In a drone's three-axis camera mount, this bracket joins the roll motor to the tilt motor.

Datum: the roll axis is z, and the roll motor's turning face is z = 0, with the motor above.

- The tilt motor's base sits on the plane x = -48, on its +x side; its axis is parallel to x at z = -59.
- Both motors: 35 mm across, three M2.5 screws on a 22 mm circle, 7 mm hollow shaft. One screw points to +x on the roll face and to -z on the tilt face.
- Two 2.2 mm leads come down the roll motor's shaft and must be protected; one ends at the tilt motor, the other goes on through its shaft.
- The camera's rear sweeps 49 mm round the tilt axis.
- Tilt stop: the camera's lug, 5.5 mm wide at 22 mm radius, swings 63° each way from +z and ends 5.5 mm from the base plane.
- Roll stop: a lug toward -x, 5.5 mm wide at about 22 mm radius, 8.5 mm high.
- Load: 13 N; stops, 0.2 N m.
- 100 a year.

Two motor faces at right angles, stops and a cable path make one awkward shape, so it is printed in PA12 powder as a single piece.

An L-shaped web, 24 mm wide and 7 mm thick, joins two 35 mm discs. A side load of 13 N at 59 mm bends it with 0.77 N m, about 5 MPa even where the groove weakens it. The upper disc ends 52 mm from the tilt axis, 3 mm clear of the camera's sweep.

The leads lie side by side in a groove on the inner side, 7.4 mm wide and 4.5 mm deep, which leaves 2.5 mm of web behind them. The groove alone doesn't protect them: it is open and 3 mm wider than both leads, so a pull draws them out at the bend, toward the camera and its lug. They are therefore bedded in it with two 10 mm beads of neutral-cure silicone, one on each side of the bend and flush with the web, so that the camera keeps its 3 mm. The beads are laid at assembly, with some slack left in the leads toward both shafts for the turning, and at 4.5 mm deep they get two days to cure. They aren't drawn in the model.

Two pegs, 7 mm thick and 10 mm high, stand 79.5° each way from +z, so their flanks meet the lug at 63°. The lug for the roll stop is printed on the upper face. Screw heads sit in 2.5 mm recesses.

The model, in OpenSCAD:

```openscad
// Roll arm.

$fn = 96;
eps = 0.01;

CLEAR = 2.9;  // clearance hole, for a 2.5 screw
GIMBAL_D = 35;
GIMBAL_H = 14;
GIMBAL_PCD = 22;
GIMBAL_BORE = 7;
YOKE_T = 7;
YOKE_W = 24;
YOKE_BEND = 14;
GROOVE_W = 7.4;
TILT_STOPS = [-93, 33];
// a lug on each turning part runs between pegs
STOP_R = 22;
STOP_LUG = [8, 5.5, 8.5];
STOP_PEG = [7, 10];
CAMERA_W = 68;
ROLL_DROP = 59;
ROLL_REACH = CAMERA_W / 2 + GIMBAL_H;

TILT_MIDDLE = (TILT_STOPS[0] + TILT_STOPS[1]) / 2;
reach = ROLL_REACH;
drop = ROLL_DROP;
sweep = [for (stop = TILT_STOPS) stop - TILT_MIDDLE];
beside = asin((STOP_LUG[1] + STOP_PEG[0]) / 2 / STOP_R);

// Stands on z = 0 beside a motor, toward -x.
module stop_lug() {
    translate([-STOP_R - 1, 0, -eps])
        linear_extrude(STOP_LUG[2] + eps)
            offset(r = 1)
                square([STOP_LUG[0] - 2, STOP_LUG[1] - 2], center = true);
}

// The yoke's inner line, grown outward, from the roll motor round the bend to the tilt motor.
function bend_line(grown) = concat(
    [[0, grown - YOKE_T]],
    [for (k = [0 : 24])
        let (a = 90 + 90 * k / 24, r = YOKE_BEND + grown)
        [-reach + YOKE_BEND + r * cos(a), -YOKE_T - YOKE_BEND + r * sin(a)]],
    [[-reach - grown, -drop]]
);

module side(deep, width, inner = 0) {
    outside = bend_line(deep);
    inside = bend_line(inner);
    rotate([90, 0, 0])
        linear_extrude(width, center = true)
            polygon(concat(outside, [for (i = [len(inside) - 1 : -1 : 0]) inside[i]]));
}

module first() {
    translate([0, 0, -YOKE_T]) rotate([180, 0, 0]) children();
}

module second() {
    translate([-reach - YOKE_T, 0, -drop])
        rotate([0, -90, 0]) rotate([0, 0, 180]) children();
}

module stop_peg() {
    translate([-STOP_R, 0, 0]) {
        translate([0, -STOP_PEG[0] / 2, -YOKE_T])
            cube([STOP_R, STOP_PEG[0], YOKE_T]);
        translate([0, 0, -YOKE_T - STOP_PEG[1]])
            cylinder(d = STOP_PEG[0], h = YOKE_T + STOP_PEG[1]);
    }
}

module gimbal_plate() {
    translate([0, 0, -YOKE_T]) cylinder(d = GIMBAL_D, h = YOKE_T);
}

module gimbal_screws() {
    for (k = [0 : 2])
        rotate([0, 0, 120 * k]) translate([GIMBAL_PCD / 2, 0, 0]) {
            translate([0, 0, -2.5]) cylinder(r = 2.5, h = 2.5 + eps);
            translate([0, 0, -YOKE_T - eps]) cylinder(d = CLEAR, h = YOKE_T + 2 * eps);
        }
}

difference() {
    union() {
        side(YOKE_T, YOKE_W);
        stop_lug();
        for (angle = [sweep[0] - beside, sweep[1] + beside])
            second() rotate([0, 0, angle]) stop_peg();
        first() gimbal_plate();
        second() gimbal_plate();
    }
    first() gimbal_screws();
    second() gimbal_screws();
    translate([0, 0, -YOKE_T - eps])
        cylinder(d = GIMBAL_BORE, h = YOKE_T + 2 * eps);
    second() translate([0, 0, -YOKE_T - eps])
        cylinder(d = GIMBAL_BORE, h = YOKE_T - 2.5 + eps);
    // two beads of silicone hold the leads in the groove, beside the bend; they aren't drawn
    side(YOKE_T - 2.5, GROOVE_W, inner = -eps);
}
```
